We need a touch-sensitive bumper segment: one quarter of a ring round a robot, with an identical segment beyond each 45 degree diagonal. Zero is the robot's axis, at the segment's underside; x points outward through its middle.

It rides on two pillars at x = 53, y = ±16.5. Each has an 8 mm shoulder at the underside, a 5 mm neck 2.7 mm high and a 7 mm washer on top. Two switches point outward at y = ±24, 6.5 mm up; their bodies are 7 mm square, from x = 47 to 55, and so reach down to 3 mm above the underside. Their 5 mm plungers end at x = 62.6 when free, make after 1.2 mm, bottom at 3 mm and push back with 0.6 N each. They are lowered into place from above after the segment is fitted.

A 2 N touch anywhere must close a switch, and a steady 5 N push mustn't load the switches. Boards above reach 62 mm from the axis; the robot may be 165 mm across. 48 a year.

The segment has to slide when touched in the middle and rock when touched near an end, without jamming. A flat 2.5 mm brace therefore has two slots, 6.2 x 5.4 mm, over the 5 mm necks. That gives 1.2 mm of travel, and the slot ends take the 5 N push.

Pads at x = 62 hold the plungers 0.6 mm in, so another 0.6 mm makes contact. Fully rocked, a plunger is about 2.1 mm in, 0.9 mm short of bottoming. Head-on, the springs ask for 1.2 N. A 2 mm ramp on each pad presses the plunger in as the switches come down.

The ring is 150 mm outside, 3 mm thick and 10 mm high. Seams are 2 mm: two neighbours rocked together close them by about 1.4 mm when their switches make. Black acetal slides well on the pillars. It is milled in one set-up from plate of the finished height, with 2.2 mm inside corners for a small cutter.

CAD program (CadQuery, mm):

```python
"""Bumper arc. A quarter of the hoop, facing +x, on a flat brace with a slot for a pillar beside each switch.
Touched in the middle it slides; touched near an end it rocks about the far pillar. The slots' ends are its stops."""

import math
import cadquery as cq

BUMPER_D, BUMPER_T, BUMPER_H, BUMPER_SEAM, BUMPER_TRAVEL = 150, 3, 10, 2, 1.2
BRACE_X, BRACE_W, BRACE_T, BRACE_ARM, BRACE_EAR, BUMPER_FILLET = 56, 5, 2.5, 11, 11, 2.2
PILLAR_X = 53
PILLAR_Y = 16.5
NECK_D = 5
SIDE_PLAY = 0.4
PAD_X, PAD_W, TOUCH_Y = 62, 6, 24
PAD_RAMP = 2

outer, inner = BUMPER_D / 2, BUMPER_D / 2 - BUMPER_T
seam, side = BUMPER_SEAM / math.sqrt(2), TOUCH_Y + PAD_W / 2
pads = [(PAD_X + outer / 2, y) for y in (-TOUCH_Y, TOUCH_Y)]
pillars = [(PILLAR_X + BUMPER_TRAVEL / 2, y) for y in (-PILLAR_Y, PILLAR_Y)]

disc = cq.Workplane("XY").circle(outer).extrude(BUMPER_H)
bore = cq.Workplane("XY").circle(inner).extrude(BUMPER_H)

hoop = (
    cq.Workplane("XY")
    .polyline([(seam, 0), (seam + outer, -outer), (seam + outer, outer)])
    .close()
    .extrude(BUMPER_H)
    .intersect(disc)
    .cut(bore.cut(cq.Workplane("XY").pushPoints(pads).rect(outer, PAD_W).extrude(BUMPER_H)))
    .edges("|Z")
    .filter(
        lambda e: 1 < abs(e.Center().y) < side + 1
        and abs(math.hypot(e.Center().x, e.Center().y) - inner) < 0.01
    )
    .fillet(BUMPER_FILLET)
    .edges("|Y and >Z")
    .chamfer(PAD_RAMP)
)

window = (
    cq.Workplane("XY")
    .moveTo(BRACE_X + BRACE_W + outer / 2, 0)
    .rect(outer, 2 * (side - BRACE_ARM))
    .extrude(BRACE_T)
    .intersect(bore)
    .edges("|Z")
    .filter(lambda e: abs(e.Center().y) > 1)
    .fillet(BUMPER_FILLET)
)

slots = (
    cq.Workplane("XY")
    .pushPoints(pillars)
    .rect(NECK_D + BUMPER_TRAVEL, NECK_D + SIDE_PLAY)
    .extrude(BRACE_T)
    .edges("|Z")
    .fillet(BUMPER_FILLET)
)

brace = (
    cq.Workplane("XY")
    .moveTo(BRACE_X + outer / 2, 0)
    .rect(outer, 2 * side)
    .extrude(BRACE_T)
    .pushPoints(pillars)
    .rect(BRACE_EAR + BUMPER_TRAVEL, BRACE_EAR)
    .extrude(BRACE_T)
    .edges("|Z")
    .filter(lambda e: e.Center().x < PAD_X)
    .fillet(BUMPER_FILLET)
    .intersect(disc)
    .cut(window)
    .cut(slots)
)

result = hoop.union(brace)
```
